- Job: hangs the soft sleeve of an unpowered arm prosthesis on a clip on top of the shoulder. The wearer opens and shuts the clip with one hand.
- Datum: middle of the clip housing's mouth; x out of the mouth toward the arm, y across, z up from the housing's underside.
- Housing: a channel 36 mm wide, from z = 1.8 to 6.2 mm, running in from x = 0 to −29. Each side wall is 2 mm thick, with a window from x = −13 to −28. A fixed block 23.4 mm wide fills the middle from x = −16 inward.
- A button in each window presses inward between x = −13.5 and −22.
- Sleeve: a silicone tab 1.5 mm thick, its underside at z = 6. Its eye is 28 mm across y by 7 mm, centred on x = 14.
- Pull: outward, about 1 N of sleeve weight, plus an unmeasured stretch when the arm lifts.
- Worn under clothes, with sweat. 40 a year.

The prong must click in, let go at two buttons, and keep a soft tab from slipping off. It is printed in PA12, which bends far enough for a snap and needs no mould.

Two tongues 1.6 mm thick run into the channel. Each has a barb whose square face stands at x = −13.3, 0.3 mm past the window's edge. The barb reaches y = 18.7 against the wall at 18, so it hooks by 0.7 mm. Going in, it bends the tongue by that much: 1.5 × 1.6 × 0.7 / 13.3² = 1 % strain. Behind the barbs the tongues thicken inward, to 1.8 mm from the fixed block, which stops a hard press.

The 0.3 mm is play lengthwise, which lets the catch click in. With the square faces at x = −13, the plate would meet the mouth at x = 0 just as the barbs reach the window's edge, and a print that is 0.1 mm out could hold a barb back in the channel. The sleeve's pull takes up the play.

Outside the mouth, a 4.2 mm plate carries a cleat of 28 × 7 mm, 2 mm high, for the 1.5 mm tab. The sleeve pulls outward, so the eye bears on the cleat's inner side. There the lip overhangs by 2.5 mm; on the outer side 0.5 mm is enough, and the tab buttons on easily. A slot of 7 × 36 mm crosses the plate beyond the cleat.

CAD program (FreeCAD, mm):

```python
"""Clip prong. The sleeve's tab hangs on its cleat."""

import FreeCAD as App
import Part
from FreeCAD import Vector

CLIP_AT = (-94, 0, 65.8)
CLIP_W = 40
TAB_SLOT_X = -80
TAB_SLOT = (28, 7)


def slot(length, width, x, z, height):
    """An upright block with round ends, long in y, centred on (x, 0)."""
    r, end = width / 2, (length - width) / 2
    edges = [
        Part.LineSegment(Vector(x + r, -end, z), Vector(x + r, end, z)).toShape(),
        Part.Arc(Vector(x + r, end, z), Vector(x, end + r, z), Vector(x - r, end, z)).toShape(),
        Part.LineSegment(Vector(x - r, end, z), Vector(x - r, -end, z)).toShape(),
        Part.Arc(Vector(x - r, -end, z), Vector(x, -end - r, z), Vector(x + r, -end, z)).toShape(),
    ]
    return Part.Face(Part.Wire(edges)).extrude(Vector(0, 0, height))


CLIP_FLOOR, CLIP_PRONG_T, CLIP_BARB_X = 1.8, 4.2, -13
PLAY = 0.3  # from the window's edge to the barbs, so that they click in before the plate meets the mouth

half, cleat = CLIP_W / 2, TAB_SLOT_X - CLIP_AT[0]

# plate and the two barbed prongs
side = [(28, half), (0, half), (0, half - 2.2), (CLIP_BARB_X - PLAY, half - 2.2), (CLIP_BARB_X - PLAY, half - 1.3),
        (-22, half - 3), (-22, half - 6.5), (-13, half - 6.5), (-10, half - 3.8), (0, half - 3.8)]
corners = side + [(x, -y) for x, y in reversed(side)]
points = [Vector(x, y, CLIP_FLOOR) for x, y in corners]
prong = Part.Face(Part.makePolygon(points + points[:1])).extrude(Vector(0, 0, CLIP_PRONG_T))

# round the upright edges at the plate's far end and at the prongs' tips
ends = [e for e in prong.Edges
        if e.BoundBox.ZLength > 1 and (abs(e.CenterOfMass.x - 28) < 0.01 or abs(e.CenterOfMass.x + 22) < 0.01)]
prong = prong.makeFillet(1, ends)

prong = prong.cut(Part.makeBox(7, CLIP_W - 4, CLIP_PRONG_T + 2, Vector(22.5 - 3.5, 2 - half, CLIP_FLOOR - 1)))

# cleat: neck and head
top = CLIP_FLOOR + CLIP_PRONG_T
neck = slot(TAB_SLOT[0], TAB_SLOT[1], cleat, top, 2)
head = slot(TAB_SLOT[0] + 2, TAB_SLOT[1] + 3, cleat - 1, top + 2, 1.5)

result = prong.fuse(neck).fuse(head).removeSplitter()
Part.show(result)
```
